When a robot's shoulder overruns its travel at full speed, a Ø12 steel pin in a curved groove must be brought to rest from 14.4 J, within 15° where this piece works alone. The groove has a mean radius of 39 mm, is 13 mm wide and 10.5 mm deep with 4.3 mm corners, and a flat face passes 1.5 mm above it; half a degree past the working range, the pin's centre stands 32 mm, along the arc, from the groove's end. There is one at each end of the groove, so 600 a year, and they are renewed after a crash.

The energy has to go into a small block that can't escape, so I use hard polyurethane rubber, 60 Shore D, cut by water jet from 10 mm sheet; a laser would char it and give off poisonous fumes. A flat curved shape needs no mould.

Rubber changes shape but hardly volume, so it needs room to bulge. The block's section is 10.5 × 10 = 105 mm², in a channel of 13 × 12 = 156 mm² counted up to the passing face. It can shorten by a third before it fills the channel: about 8.5 mm of the 26 mm in front of the pin. At 39 mm radius that is 12.5°, inside the 15°.

The mean force is 14.4 J / 8.5 mm = 1.7 kN.

The end toward the pin is hollowed 2 mm deep to the pin's own radius, which spreads that force. The corners at the other end fit within the groove's.

The model, in FreeCAD:

```python
"""J2 buffer."""

import math
import FreeCAD as App
import Part
from FreeCAD import Vector

J2_STOP = dict(d=12, r=39, depth=10.5, pad=10.5, buffer=26)
BUFFER_CUP = 2
BUFFER_PLAY = 0.5


def polar(radius, angle, centre=Vector(0, 0, 0)):
    return centre + Vector(radius * math.cos(math.radians(angle)), radius * math.sin(math.radians(angle)), 0)


def stand_off(stop):
    """Degrees from the end of a stop's groove to its pin, when that touches the buffer."""
    return math.degrees((stop["d"] / 2 + stop["buffer"]) / stop["r"])


def pad_angle(stop):
    return math.degrees((stop["buffer"] + BUFFER_CUP) / stop["r"])


def arc_band(radius, width, half):
    """A strip round the origin, `half` degrees to each side of +x, with rounded corners."""
    r = width / 3
    outer, inner = radius + width / 2 - r, radius - width / 2 + r
    a, b = (half - math.degrees(math.asin(r / far)) for far in (outer, inner))
    # where the rounded corners meet the straight ends
    end_outer, end_inner = (math.sqrt(far**2 - r**2) for far in (outer, inner))
    # middle directions of the rounded corners
    mid_outer, mid_inner = (a + half + 90) / 2, (b + half + 270) / 2

    p1, p2 = polar(outer + r, -a), polar(outer + r, a)
    p3, p4 = polar(end_outer, half), polar(end_inner, half)
    p5, p6 = polar(inner - r, b), polar(inner - r, -b)
    p7, p8 = polar(end_inner, -half), polar(end_outer, -half)
    edges = [
        Part.Arc(p1, polar(outer + r, 0), p2),
        Part.Arc(p2, polar(r, mid_outer, polar(outer, a)), p3),
        Part.LineSegment(p3, p4),
        Part.Arc(p4, polar(r, mid_inner, polar(inner, b)), p5),
        Part.Arc(p5, polar(inner - r, 0), p6),
        Part.Arc(p6, polar(r, -mid_inner, polar(inner, -b)), p7),
        Part.LineSegment(p7, p8),
        Part.Arc(p8, polar(r, -mid_outer, polar(outer, -a)), p1),
    ]
    return Part.Face(Part.Wire([edge.toShape() for edge in edges]))


def buffer(stop):
    """Polyurethane rubber, 60 Shore D. It lies against the groove's end and cups the pin; it bulges into the room beside and above it."""
    half = pad_angle(stop) / 2
    thickness = stop["depth"] - BUFFER_PLAY
    pad = arc_band(stop["r"], stop["pad"], half).extrude(Vector(0, 0, thickness))
    pin = Part.makeCylinder(stop["d"] / 2, thickness + 2, polar(stop["r"], half - stand_off(stop), Vector(0, 0, -1)))
    return pad.cut(pin).removeSplitter()


result = buffer(J2_STOP)
Part.show(result)
```
